- A pair of identical springs, tip to tip, pushes two plates apart inside an ink bag and so keeps the ink just below air pressure. Design one.
- Datum: the plane midway between the plates, where the tips meet.
- The plate's inner face is 8.39 mm from that plane when the bag is full, and travels about 8 mm toward it.
- The plate is 56.2 × 38.2 mm. Four rivet heads, 2.8 mm across and 0.15 mm high, stand on its inner face at 44 × 28 mm centres.
- Push on the plate: at least 2.3 N full and at most 4.4 N empty.
- The plates have no guide, so the springs must keep them level.
- It lies in water- or solvent-based ink. 1,000,000 a year.

With 0.39 mm left at the end of the stroke, the spring has to lie flat. That points to a bowed leaf: 301 spring stainless, 0.12 mm thick, cut and bent in a progressive die.

Each arm has four bends of 7.5° in place, 6 mm apart, and meets the other leaf about 25 mm from the centre. That wide stance keeps the plate level.

The die must leave each bend at 16.5°. Fitting takes out 9° of that, which gives about 2.5 N full; pressing the arms flat gives about 4.2 N empty. The program draws the leaf in place: made to that shape, with bends of 7.5°, it wouldn't push at all when the bag is full.

The leaf is 30 mm wide at the crown and tapers to 6 mm, which evens out the strain and passes between the rivet heads. At 4.2 N, each flat arm carries 2.1 N × 25.3 mm / 0.072 mm³ = 740 MPa at its root.

One tip ends in a tongue, 2.4 mm wide and narrowing to 1.2 mm; the other has a 2.7 mm notch. Turned over, each leaf's tongue finds the other's notch, so the tips can't slip sideways. Two 4 mm ears beside the crown take the welds, out of the bending load.

CAD program (CadQuery, mm):

```python
"""Bow spring. One leaf of the bow; the other is the same, turned over. Drawn in place in a full bag; free, each bend is 16.5 degrees."""

from math import cos, radians, sin, tan
import cadquery as cq

WIDTH = 19.2
HALF = WIDTH / 2
COVER_T = 0.35
FILM_T = 0.26
PLATE_T = 0.3
GUARD_T = 0.3
FILM_Z = HALF - COVER_T - FILM_T
PLATE_Z = FILM_Z - GUARD_T - PLATE_T
SPRING_T, SPRING_W, SPRING_TIP, CROWN, EAR = 0.12, 30, 6, 3, 4  # a leaf is welded by its ears, which carry none of its load
BENDS, BEND_PITCH, BEND_R, BOW_ANGLE = 4, 6, 1.2, 7.5  # in each arm
TONGUE_L, TONGUE_W, TONGUE_TIP, NOTCH_W = 1.5, 2.4, 1.2, 2.7  # each leaf's tapered tongue leads itself through the other's notch


def spring_arm():
    """The middle line of an arm, as (distance along the strip, x, z): its bends, where it crosses the other leaf, and its tip."""
    points = [(CROWN / 2, CROWN / 2, PLATE_Z - SPRING_T / 2)]
    for n, run in enumerate([*[BEND_PITCH] * (BENDS - 1), None, TONGUE_L], 1):
        (along, x, z), angle = points[-1], radians(min(n, BENDS) * BOW_ANGLE)
        run = run or (z - SPRING_T / 2 / cos(angle)) / sin(angle)
        points.append((along + run, x + run * cos(angle), z - run * sin(angle)))
    return points


def spring_edge(way, stations):
    """Half of a leaf's outline, from ear to ear through corners (x, y) at the arm's stations. It tapers for an even strain, and ends in the tongue (way 1) or the notch (-1)."""
    lengths = [p[0] for p in spring_arm()[:-1]]
    taper = [(x, (SPRING_W + (SPRING_TIP - SPRING_W) * (along - lengths[0]) / (lengths[-1] - lengths[0])) / 2) for x, along in zip(stations, lengths)]
    cross, tip = stations[-2:]
    end = [(cross, TONGUE_W / 2), (tip, TONGUE_TIP / 2)] if way > 0 else [(tip, SPRING_TIP / 2), (tip, NOTCH_W / 2), (cross, NOTCH_W / 2)]
    side = [(CROWN / 2 - 0.2, SPRING_W / 2 + EAR), (CROWN / 2 - 0.2, SPRING_W / 2), *taper, *end]
    return [(way * x, way * y) for x, y in [*side, *[(x, -y) for x, y in side[::-1]]]]


def strip_side(arm, offset):
    """One side of the strip, offset from its middle line, as points (x, z) from end to end: each bend's arc has a start and an end."""
    setback = (BEND_R + SPRING_T / 2) * tan(radians(BOW_ANGLE / 2))
    points = []
    for n, (_, x, z) in enumerate(arm[:BENDS]):
        for along, angle in ((-setback, radians(n * BOW_ANGLE)), (setback, radians((n + 1) * BOW_ANGLE))):
            points.append((x + along * cos(angle) + offset * sin(angle), z - along * sin(angle) + offset * cos(angle)))
    _, x, z = arm[-1]
    angle = radians(BENDS * BOW_ANGLE)
    points.append((x + 1 + offset * sin(angle), z - tan(angle) + offset * cos(angle)))
    return [*[(-x, z) for x, z in points[::-1]], *points]


def draw_side(sketch, points):
    """Draw a side of the strip on from its first point."""
    for start, end in zip(points[1:-1:2], points[2:-1:2]):
        sketch = sketch.lineTo(*start).tangentArcPoint(end, relative=False)
    return sketch.lineTo(*points[-1])


arm = spring_arm()
upper = strip_side(arm, SPRING_T / 2)
lower = strip_side(arm, -SPRING_T / 2)[::-1]

profile = draw_side(cq.Workplane("XZ").moveTo(*upper[0]), upper)
profile = draw_side(profile.lineTo(*lower[0]), lower).close()
strip = profile.extrude(SPRING_W, both=True)

stations = [p[1] for p in arm]
outline = (
    cq.Workplane("XY")
    .polyline([*spring_edge(1, stations), *spring_edge(-1, stations)])
    .close()
    .extrude(HALF, both=True)
)

result = strip.intersect(outline)
```
